This cover closes the rear of a 60 mm servo motor over its encoder and carries the outlet of the feedback lead. Datum: the gasket face and the shaft axis; the lead side is +y, angles run from +x.

- Outline to follow: 60 mm square, corner flutes with walls 19.5 mm from the axis.
- Contents: up to 48 mm across and 21.5 mm high; the circuit board's top is at 13.9 mm.
- Fixing points: M3 threads at radius 29 mm, at 30°, 120°, 210° and 300°, starting 1.7 mm below the datum; 6 mm engagement.
- Lead hood, 30 × 24.4 mm. From its back edge: M2.5 screws at x = 10.3, 4 mm and x = -10.3, 12.3 mm; M3 earth screw at x = 10.3, 11.3 mm; rubber-lined window, 11.2 × 7 mm, centred at 5.7 mm.
- The earth lug needs bare metal.
- Length: up to 40 mm. 10,000 a year.

The cover is a thin box with an awkward outline, bosses and an electrical earth, so it is die cast in A380. Drafts of 0.7° outside and 1.3° inside let it leave the die.

It is 25.8 mm long, enough to seat the 24.4 mm hood. The roof is 2.2 mm thick and leaves 2.1 mm over the contents. The hood's back edge lies 24.5 mm from the gasket face, which puts the window between 15.3 and 22.3 mm, above the board and below the roof.

Four bosses carry the cover screws. Their heads sink into cored bores with seats at 17.3 mm, so an M3 × 25 gets 17.3 + 1.7 + 6 mm exactly. The other four lobes are hollowed, so that they are not solid lumps of metal.

The lead side is milled flat at 29.5 mm from the axis and left unpainted. That one cut gives the hood its seat and the earth lug its contact. Window and threads follow in the same set-up.

The model, in build123d:

```python
"""Encoder cover."""

import math
from build123d import *

FLANGE = 60
FLUTE, FLUTE_R, LOBE_R = 19.5, 4.5, 2.5  # corner flutes, along which a key reaches the mounting screws
SHIELD_L, FRAME_L, LEAD_L, REAR_L, GASKET_GAP, BODY_L = 19.5, 59, 15, 41, 1.7, 162
Z_FRAME = SHIELD_L
Z_LEAD = Z_FRAME + FRAME_L
Z_REAR = Z_LEAD + LEAD_L
Z_BACK = Z_REAR + REAR_L
Z_COVER = Z_BACK + GASKET_GAP
COVER_L = BODY_L - Z_COVER
LONG_DRAFT = 0.7
ROOM_DRAFT = 1.3
PIN_DRAFT = 2
CAST_R, DRILL_POINT = 0.8, 140
PITCH = {2.5: 0.45, 3: 0.5, 5: 0.8}
CLEAR = {2.5: 2.9, 3: 3.4}
SCREW_R, HOUSING_SCREW_ANGLE, COVER_SCREW_ANGLE = 29, 60, 30
COVER_SCREW_L = 25
ENGAGED = 6
COVER_SEAT = COVER_SCREW_L - ENGAGED - GASKET_GAP
ROOM_R, CHANNEL_W, CORED_HEAD_BORE = 26.6, 5, 6.5
COVER_WALL, COVER_BOSS_R, COVER_EDGE_R = 2.2, 4.4, 1.2
FEEDBACK_SEAT = 29.5
Z_FEEDBACK_HOOD = 160.7
HOOD_SCREWS, EARTH, HOOD_TAP_DEPTH = [(10.3, 4), (-10.3, 12.3)], (10.3, 11.3), 10
FEEDBACK_WINDOW, WINDOW_DEPTH = (0, 5.7, 11.2, 7, 3), 9.5


def polar(r, angle):
    return r * math.cos(math.radians(angle)), r * math.sin(math.radians(angle))


def circle_of(r, first, count):
    return [polar(r, first + 360 * k / count) for k in range(count)]


def lean(height, draft):
    return height * math.tan(math.radians(draft))


def level(z):
    return Plane.XY.offset(z)


def section(*points):
    """A half section through (r, z) points, to revolve about z."""
    with BuildSketch(Plane.XZ) as sketch:
        with BuildLine():
            Polyline(*points, close=True)
        make_face()
    return sketch.sketch


def drilled(d, depth):
    """A drilled hole with its point, from z = 0 down."""
    with BuildPart() as hole:
        revolve(section((0, 0), (d / 2, 0), (d / 2, -depth), (0, -depth - lean(d / 2, 90 - DRILL_POINT / 2))), Axis.Z)
    return hole.part


def tapped(d, depth):
    """A blind tapped hole, drilled three pitches deeper."""
    with BuildPart() as hole:
        add(drilled(d - PITCH[d], depth + 3 * PITCH[d]))
        Cylinder(d / 2, depth, align=(Align.CENTER, Align.CENTER, Align.MAX))
    return hole.part


def discs(z, d, places):
    with BuildSketch(level(z)) as sketch:
        with Locations(*places):
            Circle(d / 2)
    return sketch.sketch


def body_outline(z, inset=0.0):
    """The fluted square of the body."""
    with BuildSketch(level(z)) as sketch:
        Rectangle(FLANGE - 2 * inset, 2 * (FLUTE - inset))
        Rectangle(2 * (FLUTE - inset), FLANGE - 2 * inset)
        roots, tips = sketch.vertices().group_by(lambda v: round(math.hypot(v.X, v.Y)))
        fillet(roots, FLUTE_R + inset)
        fillet(sketch.vertices().sort_by_distance((0, 0, 0))[-len(tips):], LOBE_R - inset)
    return sketch.sketch


def room_outline(z, channels, bosses=()):
    """A round room with a channel out into some lobes and a screw boss in others."""
    with BuildSketch(level(z)) as sketch:
        Circle(ROOM_R)
        for angle in channels:
            with PolarLocations(SCREW_R - CHANNEL_W / 2, 4, angle):
                SlotCenterToCenter(CHANNEL_W, CHANNEL_W)
        for angle in bosses:
            with PolarLocations(SCREW_R, 4, angle):
                Circle(COVER_BOSS_R, mode=Mode.SUBTRACT)
        fillet(sketch.vertices().filter_by(lambda v: abs(math.hypot(v.X, v.Y) - ROOM_R) < 0.01 and abs(v.Y) > 1), 1.5)
    return sketch.sketch


def hood_seat(seat, z):
    """Its z points out of the cover and its y toward the gasket face."""
    return Pos(0, seat, z) * Rot(-90, 0, 0)


def window_outline(window, more=0.0):
    x, y, width, length, corner = window
    with BuildSketch() as sketch:
        with Locations((x, y)):
            RectangleRounded(width + 2 * more, length + 2 * more, corner + more)
    return sketch.sketch


def outlet_cuts(*windows):
    """The milled, unpainted seat of a lead hood and its earth lug, with windows and tapped holes."""
    with BuildPart() as cuts:
        Box(FLANGE, FLANGE, 2, align=STANDING)
        for window in windows:
            extrude(window_outline(window), -WINDOW_DEPTH)
        for d, places in ((2.5, HOOD_SCREWS), (3, [EARTH])):
            with Locations(*places):
                add(tapped(d, HOOD_TAP_DEPTH))
    return cuts.part


STANDING = (Align.CENTER, Align.CENTER, Align.MIN)
COVER_SCREWS = circle_of(SCREW_R, COVER_SCREW_ANGLE, 4)


def encoder_cover_casting():
    roof, seat = COVER_L - COVER_WALL, COVER_SEAT
    with BuildPart() as casting:
        extrude(body_outline(0), COVER_L, taper=LONG_DRAFT)
        fillet(casting.edges().group_by(Axis.Z)[-1], COVER_EDGE_R)
        extrude(room_outline(0, (HOUSING_SCREW_ANGLE,), (COVER_SCREW_ANGLE,)), roof, taper=ROOM_DRAFT, mode=Mode.SUBTRACT)
        fillet(casting.edges().filter_by_position(Axis.Z, roof - 0.01, roof + 0.01), CAST_R)
        extrude(discs(COVER_L, CORED_HEAD_BORE, COVER_SCREWS), seat - COVER_L, taper=PIN_DRAFT, mode=Mode.SUBTRACT)
        extrude(discs(0, CLEAR[3] + 2 * lean(seat, ROOM_DRAFT), COVER_SCREWS), seat, taper=ROOM_DRAFT, mode=Mode.SUBTRACT)
    return casting.part


with BuildPart() as cover:
    add(encoder_cover_casting())
    add(hood_seat(FEEDBACK_SEAT, Z_FEEDBACK_HOOD - Z_COVER) * outlet_cuts(FEEDBACK_WINDOW), mode=Mode.SUBTRACT)

result = cover.part
```
